- Job: the running face of a round air bearing that floats on lapped granite. It must spread air into an even film of about 4 µm and leave room for a vacuum in its middle.
- It is bonded 5 mm deep into a ring groove in the underside of an aluminium body 50 mm across, and stands out 1 mm. The groove runs from 21.9 to 45.1 mm across, so the body's core fills the bore to 1 mm above the running face.
- Air at 6 bar reaches its back through a ring-shaped chamber, from 13.5 to 20.5 mm radius.
- The vacuum port is a 2 mm hole, 8.5 mm from the axis. The vacuum should preload the film with about 38 N.
- The slider adds up to 68 N. Mean film pressure should stay far below the supply.
- When the air fails, the bearing settles on the granite and must not score it.
- Supply: dry, oil-free air. Yearly need: 30.

Porous graphite does two jobs here. Its pores throttle the air over the whole face, so no fine jets have to be drilled, and it can rest on the granite without scoring it.

The bore is 22 mm across, to fit around the body's core. That also leaves the vacuum port open. Its 380 mm² would pull 38 N at 0.1 N/mm². But 0.1 N/mm² is a perfect vacuum, and the film keeps bleeding air into the pocket. At a workable 0.08 N/mm² the bore alone pulls only 30 N, 8 N too little. So the running face has a recess around the bore, 25 mm across and 1 mm deep, with floor and wall sealed with epoxy. Its 491 mm² pull 39 N. A bore of 25 mm right through would pull as much, but leave only 1 mm of land inside the chamber for the bond.

With 45 mm outside, the ring has 1,100 mm² of face around the recess. The film then carries (68 + 39) / 1,100 = 0.10 N/mm², or 1 bar. The back keeps lands of 2.5 mm inside the chamber and 2 mm outside it for the bond.

At 6 mm thick, the supply pressure bends the strip over the chamber with only about 0.6 x 7² / 8 / 6 = 0.6 MPa.

The ring is turned dry from rod, so no coolant enters the pores. Epoxy seals both rims, or air would escape sideways instead of into the film: the bond fills the 0.05 mm gaps in the groove, and paint covers the 1 mm that stands out and the floor of the recess. The running face is lapped last.

CAD program (OpenSCAD, mm):

```openscad
// Porous pad.

$fn = 96;

pad_d = 45;
pad_bore = 22;
pad_t = 6;  // epoxy seals both rims down to the running face
recess_d = 25;  // vacuum recess in the running face (z = 0), floor and wall sealed with epoxy
recess_h = 1;

eps = 0.01;

difference() {
    cylinder(d = pad_d, h = pad_t);
    translate([0, 0, -eps])
        cylinder(d = pad_bore, h = pad_t + 2 * eps);
    translate([0, 0, -eps])
        cylinder(d = recess_d, h = recess_h + eps);
}
```
